- Protects a stereo camera and its two lamps in the front of a mower's top cover. Both must see out through it.
- Seat: a recess in the plastic cover, 150.4 x 26.4 mm, 1 mm deep, with corner radius 6.2 mm.
- Opening behind the seat: about 144.5 x 20.5 mm. The ledge left all round takes adhesive.
- The face leans back 10 degrees. It may stand up to 1.5 mm proud.
- Loads: a thumb pushing with 100 N in the middle; twigs, grit and wiping.
- Sun, rain and hosing, with the joint kept tight.
- One per mower, 10,000 a year.

The thumb sets the thickness. Across the 20.5 mm opening, with a strip about as wide as the span sharing the load, 100 N gives roughly 38 MPa in a 2 mm sheet. Polycarbonate yields near 60 MPa. A 1 mm sheet, flush with the cover, would see four times the stress and fail, so the window is 2 mm thick and stands 1 mm proud.

Polycarbonate is clear and doesn't shatter. It scratches easily, so I take sheet that is already hard-coated and rout the outline with the protective film still on. A steel-rule die would be quicker, but it wedges a 2 mm sheet apart and cracks the brittle coat along the edge. A flat outline needs no mould, and the optical surface stays as the sheet maker left it.

The outline is 150 x 26 mm with 6 mm corners, which leaves 0.2 mm all round in the recess. Nearly 3 mm of ledge remains for the adhesive. There are no holes to leak or to start cracks.

CAD program (FreeCAD, mm):

```python
"""Camera window."""

import FreeCAD as App
import Part
from FreeCAD import Vector

WINDOW = (150, 26)
WINDOW_SHEET = 2


def panel(size, thickness, radius):
    """A plate centred on the origin, standing on XY, with rounded corners."""
    u, v = size
    plate = Part.makeBox(u, v, thickness, Vector(-u / 2, -v / 2, 0))
    corners = [e for e in plate.Edges if abs(e.CenterOfMass.z - thickness / 2) < 1e-6]
    return plate.makeFillet(radius, corners)


part = panel(WINDOW, WINDOW_SHEET, radius=6)

result = part
Part.show(result)
```
